Two rolled steel sheets, 1.2 mm thick and 496.6 high, meet edge to edge round a machine's body with a 1.1 mm gap, and this part joins them from inside. Measured from the middle of the gap on the sheets' inner radius of 122.65 mm, each sheet has ten 4 mm holes 2.5° away, 50.8 apart and centred on its height, for M3 x 5 button screws; one sheet stays on for good and the other comes off at every service. Centring rims fill the inside of the sheets for 3 mm at the lower end and 2.6 mm at the upper. The joint carries only the sheets' own weight, indoors in clean air, and 600 are needed a year.

The screws are driven from outside and nobody can hold a nut inside, so the strip itself must be the thread. I cut it by laser from 5052, which takes the curve well, bend it to the sheets' inner radius, then drill and tap it.

It is 4 mm thick. A 5 mm screw passes 1.2 mm of sheet and has 3.8 mm left, so it fills almost the whole thread and does not stick out behind. That is over seven turns of M3, enough for a cover that is often removed.

The strip spans 10°, about 21 mm, which leaves 3.7 mm of metal outside each row of threads and covers the gap from behind. At 488.6 mm it ends 4 mm short of the sheets at both ends, so it clears the centring rims by at least 1 mm.

The part in CadQuery (millimetres):

```python
"""Seam strip. Z is the axis of the rolled sheets, with z = 0 at the strip's lower end; the middle of the gap lies towards +X."""

import math
import cadquery as cq

BODY_R, SHELL_T = 247.7 / 2, 1.2
BASE_H = 62
FLANGE_Z = 559
SEAM_ROW = 2.5
STRIP_SPAN = 10
STRIP_T = 4
STRIP_END = 4
SHELL_PITCH = 50.8
SHELL_SCREWS = 10
SCREW_D = 3
SHELL_IN = BODY_R - SHELL_T
SHELL_H = FLANGE_Z - 0.4 - BASE_H


def polar(r, angle):
    return r * math.cos(math.radians(angle)), r * math.sin(math.radians(angle))


SHELL_BOLT_Z = [BASE_H + SHELL_H / 2 + SHELL_PITCH * (k - (SHELL_SCREWS - 1) / 2) for k in range(SHELL_SCREWS)]
STRIP_Z, STRIP_H = BASE_H + STRIP_END, SHELL_H - 2 * STRIP_END

strip = (
    cq.Workplane("XZ")
    .moveTo(SHELL_IN - STRIP_T, 0)
    .rect(STRIP_T, STRIP_H, centered=False)
    .revolve(STRIP_SPAN, (0, 0), (0, 1))
    .rotate((0, 0, 0), (0, 0, 1), -STRIP_SPAN / 2)
)

# Screw holes, STRIP_T deep from the strip's outer face
screws = cq.Workplane("XY")
for angle in (-SEAM_ROW, SEAM_ROW):
    mouth = cq.Plane(origin=(*polar(SHELL_IN, angle), 0), xDir=(0, 0, 1), normal=(*polar(1, angle), 0))
    screws.add(
        cq.Workplane(mouth)
        .workplane(offset=-STRIP_T)
        .pushPoints([(z - STRIP_Z, 0) for z in SHELL_BOLT_Z])
        .circle(SCREW_D / 2)
        .extrude(STRIP_T + 0.2)
    )

result = strip.cut(screws)
```
